- One of four splayed legs under a spraying drone, leaning 19.5 degrees from upright.
- Datum: the leg's lower end, which stands on the floor of the skid's fitting.
- Lower fitting: bore 19.05 mm, with a 2.9 mm thread-forming screw at 6.5 mm, from the outboard side. The skid's axis is 12.5 mm below the datum.
- Crossbar fitting: clamps round the leg at 123.8 mm, with a screw from the front and one from the back.
- Upper fitting: bore 19.05 mm, mouth at 307 mm, floor at 357 mm, with a locating screw at 325 mm, square to the lowest one.
- Load: the full aircraft, 268 N, standing on one leg; hard landings add to it.
- Mud, water, chemicals. Bent legs are replaced in the field.
- 8,000 a year.

The load is mostly bending, because the foot stands 107 mm outboard of the upper fitting's mouth. A tube suits that. With a 1.2 mm wall, 268 N x 107 mm gives 101 MPa, against a yield of about 170 MPa for 6063-T6. This counts on no help from the crossbar.

The leg is a straight piece of tube, sawn to 357 mm, so a spare is cheap and needs no tooling. It is anodised against chemicals.

All holes are 2.4 mm pilots for the thread-forming screws. The one for the crossbar goes through both walls, since a screw comes from each side; the other two pierce one wall. The screws fix the fittings' angles on the leg. The upper pilot lies inside its fitting, 18 mm above the mouth, where the bending is greatest.

The part in OpenSCAD (millimetres):

```openscad
// Leg.

$fn = 96;
eps = 0.01;

PILOT_D = 2.4;
BELLY = 380;
LEG_SPLAY = 19.5;
SKID_Z = 18.5;
CROSSBAR_Z = 147;
GEAR_D = 19.05;  // 3/4 inch tube
GEAR_WALL = 1.2;

LEG_SEAT = 14;
LEG_KEY_Z = -46;
LEG_REACH = (BELLY - SKID_Z) / cos(LEG_SPLAY);
CROSSBAR_REACH = (BELLY - CROSSBAR_Z) / cos(LEG_SPLAY);
TEE_SEAT = 12.5;
TEE_SCREW_ZS = [0, 19];
LEG_L = LEG_REACH - LEG_SEAT - TEE_SEAT;

// Ways of the pilots, as turns from +z
Y = [-90, 0, 0];
MINUS_X = [0, -90, 0];

// Each pilot: start, way, diameter, length
LEG_PILOTS = [
    [[0, -GEAR_D / 2, LEG_REACH - CROSSBAR_REACH - TEE_SEAT], Y, PILOT_D, GEAR_D],
    [[GEAR_D / 2, 0, TEE_SCREW_ZS[1] - TEE_SEAT], MINUS_X, PILOT_D, 3],
    [[0, -GEAR_D / 2, LEG_REACH + LEG_KEY_Z - TEE_SEAT], Y, PILOT_D, 3]
];

// A hole from a point along a way, open at both ends.
module peg(at, way, d, length) {
    translate(at)
        rotate(way)
            translate([0, 0, -eps])
                cylinder(d = d, h = length + 2 * eps);
}

difference() {
    linear_extrude(LEG_L)
        difference() {
            circle(GEAR_D / 2);
            circle(GEAR_D / 2 - GEAR_WALL);
        }
    for (hole = LEG_PILOTS)
        peg(hole[0], hole[1], hole[2], hole[3]);
}
```
